A control horn sits on a soft foam surface, 5 mm thick at that spot, and is held by two 2.2 x 6.5 mm tapping screws, 8 mm apart. The horn's base is 10 x 13 x 1.5 mm, with the screws along its longer side. On the opposite face of the foam we need a counterpart for the screws to bite into. The foam has two clearance holes, 4.6 mm across, and a flat seat of 11 x 14 mm. A rod pulls the horn with up to 11 N, 15 mm above its base and square to the line of the screws. Tightening must not crush the foam. The plane needs three, which makes 18,000 a year.

The rod tries to tip the horn: 11 × 15 = 165 N mm, resisted over half the base's 10 mm width, so each screw pulls with about 17 N. Foam can't hold a thread against that, so the screws bite into plastic on the far side.

The plate is PA6, which takes tapping screws without cracking. It's injection moulded, 10 x 13 x 1.5 mm like the horn's base, so both faces of the foam are backed equally.

Two posts, 4.2 mm across and 5 mm high, pass through the foam and meet the horn. The screws then clamp plastic against plastic, and the foam can't be squeezed below 5 mm. The 1.8 mm pilot holes leave a wall of at least 1.1 mm and run right through. The screw reaches 5 mm in, the post's full height. The posts taper 1° to leave the mould.

CAD program (FreeCAD, mm):

```python
"""Backing plate. Its posts pass through the foam, so that the screws can't crush it."""

import math
import FreeCAD as App
import Part
from FreeCAD import Vector

DRAFT = 1  # moulded walls, degrees
HORN_BASE = (10, 13)
HORN_T = 1.5
HORN_SCREW_Y = 4
HORN_SEAT, HORN_POST_D, HORN_PILOT = 5, 4.2, 1.8  # the seat is the foam between horn and plate
SIDES = (1, -1)  # left, right


def tan(degrees):
    return math.tan(math.radians(degrees))


plate = Part.makeBox(HORN_BASE[0], HORN_BASE[1], HORN_T, Vector(-HORN_BASE[0] / 2, -HORN_BASE[1] / 2, -HORN_T))
corners = [e for e in plate.Edges if abs(e.Vertexes[0].Z - e.Vertexes[-1].Z) > HORN_T / 2]
plate = plate.makeFillet(1.5, corners)

for s in SIDES:
    at = Vector(0, s * HORN_SCREW_Y, 0)
    post = Part.makeCone(HORN_POST_D / 2, HORN_POST_D / 2 - HORN_SEAT * tan(DRAFT), HORN_SEAT, at)
    pilot = Part.makeCylinder(HORN_PILOT / 2, HORN_SEAT + HORN_T, at - Vector(0, 0, HORN_T))
    plate = plate.fuse(post).cut(pilot)

result = plate.removeSplitter()
Part.show(result)
```
